At each end of its travel, a robot's turning body is stopped by a fin that strikes a post on the base. Design the core of that post. It carries a urethane sleeve and should be the piece that gives way in a crash.

Heights count from the machined seat on the base:

- Socket in the base: 20 mm bore, 36 mm deep, with 12 mm of M8 thread below it.
- Sleeve: 34 mm outside, 20 mm inside, 46 mm long, standing on the seat. It must not ride up.
- The fin strikes from either side. Its face reaches from 33 mm to over 90 mm up.
- Force there: 3.9 kN at the drive's rated torque, 9.7 kN at its peak.
- A marker passes over at 52 mm.
- It must be replaceable from above with a hand tool. The area is wet with glaze.
- 150 a year.

The post has to survive a rated push and bend before the casting suffers, so I want a tough steel with a known yield. That is S355, turned and blackened.

The 20 mm pin fills the socket's 36 mm and carries on up through the sleeve. A 9 mm hole runs through it for an M8 × 90 screw, which reaches the thread below. The fin first presses on the sleeve, about 39.5 mm above the socket's mouth. Once the urethane has given 3 mm, the fin bears on the steel head too, and the lever can grow to about 48 mm. With that lever the rated push gives 3,900 × 48 / 753 mm³ = 249 MPa, still under the 345 that S355 has at this thickness. The pin starts to yield at 5.4 kN and bends fully at about 345 × 1,212 / 48 = 8.7 kN, so the drive's peak of 9.7 kN can bend it.

A head 28 mm wide and 4 thick keeps the sleeve down. It is 3 mm smaller all round than the sleeve, so the fin meets urethane first. The screw's head sinks into a recess 14 mm wide and 8 deep. The top is at 50 mm, 2 mm under the marker.

CAD program (CadQuery, mm):

```python
"""Stop post."""

import cadquery as cq

FIT = 0.05
CLEAR = {3: 3.4, 4: 4.5, 5: 5.5, 6: 6.6, 8: 9, 10: 11, 12: 13.5, 16: 18}
POST_H = 50
POST_HEAD = (28, 4)
POST_SINK = 8
POST_PIN = (20, 36)

post = (
    cq.Workplane("XY", origin=(0, 0, -POST_PIN[1]))
    .circle((POST_PIN[0] - FIT) / 2)
    .extrude(POST_PIN[1] + POST_H - POST_HEAD[1])
    .faces("<Z").edges().chamfer(1)
    .faces(">Z").workplane()
    .circle(POST_HEAD[0] / 2)
    .extrude(POST_HEAD[1])
    .faces(">Z").edges().chamfer(1)
    .faces(">Z").workplane()
    .cboreHole(CLEAR[8], 14, POST_SINK)
)

result = post
```
